This is the upper body shell of a small indoor drone. All sizes are in mm from the body's centre at floor level, x forward, z up.

It closes on the chassis at z 45, on an outline through x 51.5 and -48, y ±47 and (±36, ±36). Four arms leave on the diagonals in soft collars, 19.5 wide and reaching 9.9 above z 51. Screws come up at (±11, ±35) and clamp the battery tray's ears, whose top is at z 50. The 95 g pack is 31 wide and reaches z 70.5; it goes in from the tail behind a hatch of 38.5 x 21.5, centred at z 60.5. A bracket with circuit boards lies at z 84, from x -86 to 7, on 2 mm screws at (-28, 0) and (-4, 0); up to 30 g of payload is strapped to it. Four 1.1 mm leads rise to it at (-26, -23). A lamp plate covers x 24.5 to 38, y ±17, with screws at (31.25, ±11) and a 3 mm light pipe at (32.5, -5). An antenna, 21 x 18, sticks to the right flank. Inside, 2.5 W must escape upward. We build 2,000 a year.

The shell carries little more than the boards and the 30 g payload, and keeps the pack down, so toughness and looks matter more than strength. PC-ABS suits that, injection moulded with 1.1 mm walls.

The outside is flat facets that lean at least 8 degrees, so the shell draws straight up off its core; only the hatch's window in the tail needs a slide. A scoop in each flank gives the antenna a flat seat.

The roof steps down to a flat deck at z 84 for the bracket. It is 1.4 mm thick, with two screw bosses beneath and four slots of 2.2 x 14 mm that let the warm air out.

Four long 5 mm bosses reach down to z 50 and clamp the tray's ears, so the same screws hold canopy and tray. Two ribs end 0.3 mm above the pack and stop it lifting. The arches are about 0.1 mm tighter than the collars and grip them. Two wells locate the lamp plate, and a notch at the deck's edge passes the leads.

The part in build123d (millimetres):

```python
"""Canopy."""

import math
from functools import cache
from build123d import *

SIDES = (1, -1)
DRAFT = 1
PILOT_D = 1.6
BOSS_D = 4.4
SEAM_Z = 45
DECK_Z = 84
CROWN_Z = 92
WALL = 1.1
CANOPY_R = 6
CREASE_R = 1.5
BEAM, CORNER, NOSE_X, TAIL_X, TAIL_LEAN = 47, 36, 51.5, -48, 13
TAIL = ((TAIL_X, 0, SEAM_Z), 180, TAIL_LEAN)
FLANKS = [((0, -BEAM, SEAM_Z), -96, 22), ((0, -BEAM, SEAM_Z), -83, 22), ((CORNER, -CORNER, SEAM_Z), -45, 8),
          ((-CORNER, -CORNER, SEAM_Z), -135, 8), ((NOSE_X, 0, SEAM_Z), 0, 12), TAIL]
ROOF = [((0, -40, 63), -96, 42), ((0, -40, 63), -83, 42), ((35, -26, 70), -38, 24), ((31, -22, 78), -58, 45),
        ((24, 0, CROWN_Z), 0, 66), ((0, 0, CROWN_Z), 0, 90), ((-39, 0, 80), 180, 48)]
SCOOP_FLOOR = ((0, -27.5, 62), 90, -15)
SCOOP = [SCOOP_FLOOR, ((8, -26.5, 64), 74, -12), ((26, -31, 66), 15, -8), ((-34, 0, 66), 180, -10),
         ((-2, -41, 59), 35, -76), ((-2, -41, 59), 145, -77)]
DECK = [((0, 0, DECK_Z), 0, -90), ((7.8, 0, DECK_Z), 0, -20)]
SCOOP_R, DECK_R, DECK_WALL = 3, 1.5, 1.4
CASE_SCREWS = [(x * 11, y * 35) for x in SIDES for y in SIDES]
CASE_BOSS_D = 5
DECK_SCREWS, DECK_BOSS_H = [(-28, 0), (-4, 0)], 5
LEAD_SLOT_AT, LEAD_SLOT, LEAD_SILL = (-26, -23), (8.4, 7), 76.5
PIPE_AT = (32.5, -5)
PIPE_D = 3
PIPE_BOSS_Z = 81.5
LAMP_FROM = 24.5
LAMP_TO = 38
LAMP_HALF = 17
LAMP_RADII = (4, 9)
LAMP_RECESS = 0.1
LAMP_PLAY = 0.2
LAMP_SCREWS = [((LAMP_FROM + LAMP_TO) / 2, s * 11) for s in SIDES]
LAMP_SEAT_Z, LAMP_WELL_D, LAMP_BOSS_Z = 85.2, 6.2, 80
DECK_VENT_X, DECK_VENT = (-22, -18, -14, -10), (2.2, 14)  # the warm air leaves through the deck, under the boards
ARM_Z = 51
ARM_ROWS = [(32, 8.8, 9, 7.8), (62, 8.7, 8.8, 7.7), (92, 8.3, 7.6, 7.3), (122, 7.2, 4.8, 6.4)]
OVAL_WEIGHT = 0.9
COLLAR_FROM = 45.5
COLLAR_T = 1
COLLAR_SQUEEZE = 0.1
PACK = (70, 31, 20.5)
TRAY_Z = 49
TRAY_T = 1
PACK_Z = TRAY_Z + TRAY_T
HATCH = (38.5, 21.5)
HATCH_FROM = -41
HATCH_Z = 60.5
HATCH_R = 3
HATCH_PLAY = 0.15
ROOF_RIB_Y, ROOF_RIB, ROOF_RIB_T = 9, (-27, 3), 1.3


def facet_plane(point, heading, lean, side=1, inset=0):
    """The plane of a facet, its normal outward; side -1 gives the mirrored one."""
    h, v = math.radians(heading * side), math.radians(lean)
    normal = Vector(math.cos(h) * math.cos(v), math.sin(h) * math.cos(v), math.sin(v))
    return Plane(Vector(point[0], point[1] * side, point[2]) - normal * inset, z_dir=normal)


def faceted(facets, radius, inset=0, sides=SIDES):
    """What lies behind all the facets, less inset, with its edges rounded."""
    with BuildPart() as block:
        with Locations((0, 0, 60)):
            Box(160, 160, 120)
        for point, heading, lean in facets:
            for side in sides if heading % 180 else sides[:1]:
                split(bisect_by=facet_plane(point, heading, lean, side, radius), keep=Keep.BOTTOM)
        offset(amount=radius - inset, kind=Kind.ARC)
    return block.part


def half_oval(x, half, high, z):
    """A full half oval across x, standing on height z; it hangs from there if high is negative."""
    lean = abs(high) * math.tan(math.radians(1.5 * DRAFT))
    quarters = [Edge.make_bezier((x, s * half, z), (x, s * (half - lean), z + high), (x, 0, z + high), weights=[1, OVAL_WEIGHT, 1]) for s in SIDES]
    return Face(Wire([*quarters, Edge.make_line((x, -half, z), (x, half, z))]))


def post(d, z0, z1, draft=DRAFT):
    """A round boss or core pin that is d across at its free end z1 and widens toward its root z0."""
    root = d / 2 + abs(z1 - z0) * math.tan(math.radians(draft))
    return Solid.make_cone(root, d / 2, abs(z1 - z0), Plane((0, 0, z0), z_dir=(0, 0, z1 - z0)))


def pin(d, z0, z1):
    """A straight core pin for a screw's hole."""
    return Solid.make_cylinder(d / 2, z1 - z0, Plane.XY.offset(z0))


def pilot(mouth, end):
    """A drafted core pin for a deep pilot hole."""
    return post(PILOT_D - 0.08, mouth, end, DRAFT * 0.6)


def creases(solid):
    """The edges at which two faces meet at an angle."""
    def sharp(edge):
        normals = [face.normal_at(edge @ 0.5) for face in solid.faces() if edge in face.edges()]
        return len(normals) == 2 and normals[0].get_angle(normals[1]) > 2
    return [edge for edge in solid.edges() if (edge @ 0.5).Z > SEAM_Z and sharp(edge)]


@cache
def canopy_body(inset):
    """The canopy as a solid: facets, a scoop in each flank, and the deck under the board stack."""
    with BuildPart() as body:
        add(faceted(FLANKS + ROOF, CANOPY_R, inset))
        scoops = [faceted(SCOOP, SCOOP_R, -inset, (side,)) for side in SIDES]
        deck = faceted(DECK, DECK_R, -inset * DECK_WALL / WALL)
        add([*scoops, deck], mode=Mode.SUBTRACT)
        if inset:
            split(bisect_by=Plane.XY.offset(CROWN_Z - inset * DECK_WALL / WALL), keep=Keep.BOTTOM)
        else:
            fillet(creases(body.part), CREASE_R)
        split(bisect_by=Plane.XY.offset(SEAM_Z - inset))
    return body.part


def hatch_window():
    with BuildPart() as window:
        with BuildSketch(Plane.YZ.offset(HATCH_FROM + 2)):
            with Locations((0, HATCH_Z)):
                RectangleRounded(HATCH[0] + 2 * HATCH_PLAY, HATCH[1] + 2 * HATCH_PLAY, HATCH_R + HATCH_PLAY)
        extrude(amount=-30, taper=-DRAFT)
    return window.part


def lead_slot():
    """The notch through which the stack's leads leave the canopy."""
    with BuildPart() as slot:
        with BuildSketch(Plane.XY.offset(LEAD_SILL)):
            with Locations(LEAD_SLOT_AT):
                RectangleRounded(*LEAD_SLOT, 1)
        extrude(amount=CROWN_Z - LEAD_SILL, taper=-DRAFT)
    return slot.part


def arch():
    """The opening for an arm's collar in the canopy, along x."""
    _, half, up, _ = ARM_ROWS[0]
    half, up = half + COLLAR_T - 2 * COLLAR_SQUEEZE, up + COLLAR_T - 2 * COLLAR_SQUEEZE
    with BuildPart() as way:
        extrude(half_oval(COLLAR_FROM - 4, half, up, ARM_Z), amount=20, dir=(1, 0, 0))
        with BuildSketch(Plane.YZ.offset(COLLAR_FROM - 4)):
            Polygon((-half, ARM_Z), (-half - 0.25, SEAM_Z - 1), (half + 0.25, SEAM_Z - 1), (half, ARM_Z), align=None)
        extrude(amount=20)
    return way.part


def lamp_skin(inset, grow=0):
    """What lies within the lamp cover's outline and above a surface that is inset from the roof."""
    with BuildPart() as skin:
        with BuildSketch(Plane.XY.offset(LAMP_BOSS_Z)) as outline:
            with Locations(((LAMP_FROM + LAMP_TO) / 2, 0)):
                Rectangle(LAMP_TO - LAMP_FROM + 2 * grow, 2 * (LAMP_HALF + grow))
            for end, radius in zip((0, -1), LAMP_RADII):
                fillet(outline.vertices().group_by(Axis.X)[end], radius + grow)
        extrude(amount=CROWN_Z + 2 - LAMP_BOSS_Z)
        add(faceted(FLANKS + ROOF, CANOPY_R, inset), mode=Mode.SUBTRACT)
    return skin.part


def lamp_wells():
    """The two wells in the canopy that locate the lamp cover."""
    return [Pos(x, y) * post(LAMP_WELL_D, CROWN_Z, LAMP_SEAT_Z) for x, y in LAMP_SCREWS]


with BuildPart() as inside:
    with Locations(*LAMP_SCREWS):
        add([post(LAMP_WELL_D + 1.8, CROWN_Z, LAMP_SEAT_Z - 1), post(BOSS_D - 0.4, LAMP_SEAT_Z, LAMP_BOSS_Z)])
    with Locations(*CASE_SCREWS):
        add(post(CASE_BOSS_D, 66, PACK_Z))
        add(pilot(PACK_Z, PACK_Z + 8), mode=Mode.SUBTRACT)
    with Locations(*DECK_SCREWS):
        add(post(BOSS_D, DECK_Z, DECK_Z - DECK_BOSS_H))
    with Locations(PIPE_AT):
        add(post(PIPE_D + 2 * WALL, CROWN_Z, PIPE_BOSS_Z))
    with BuildSketch(Plane.XY.offset(PACK_Z + PACK[2] + 0.3)):
        with Locations(*[(sum(ROOF_RIB) / 2, s * ROOF_RIB_Y) for s in SIDES]):
            Rectangle(ROOF_RIB[1] - ROOF_RIB[0], ROOF_RIB_T)
    extrude(amount=24, taper=-DRAFT / 2)
    add(canopy_body(WALL / 2), mode=Mode.INTERSECT)
with BuildPart() as canopy:
    add(canopy_body(0))
    add(canopy_body(WALL), mode=Mode.SUBTRACT)
    add(inside.part)
    with PolarLocations(0, 4, 45):
        add(arch(), mode=Mode.SUBTRACT)
    add(hatch_window(), mode=Mode.SUBTRACT)
    with Locations(*[(x, y, DECK_Z) for x, y in DECK_SCREWS]):
        Hole(PILOT_D / 2, DECK_BOSS_H + 1)
    with BuildSketch(Plane.XY.offset(DECK_Z)):
        with Locations(*[(x, 0) for x in DECK_VENT_X]):
            SlotOverall(DECK_VENT[1], DECK_VENT[0], rotation=90)
    extrude(amount=-2 * DECK_WALL, mode=Mode.SUBTRACT)
    with Locations((*PIPE_AT, CROWN_Z)):
        Hole(PIPE_D / 2 + 0.1, CROWN_Z - PIPE_BOSS_Z)
    add([lead_slot(), lamp_skin(LAMP_RECESS, LAMP_PLAY), *lamp_wells()], mode=Mode.SUBTRACT)
    with Locations(*LAMP_SCREWS):
        add(pin(PILOT_D, LAMP_BOSS_Z, LAMP_SEAT_Z), mode=Mode.SUBTRACT)

result = canopy.part
```
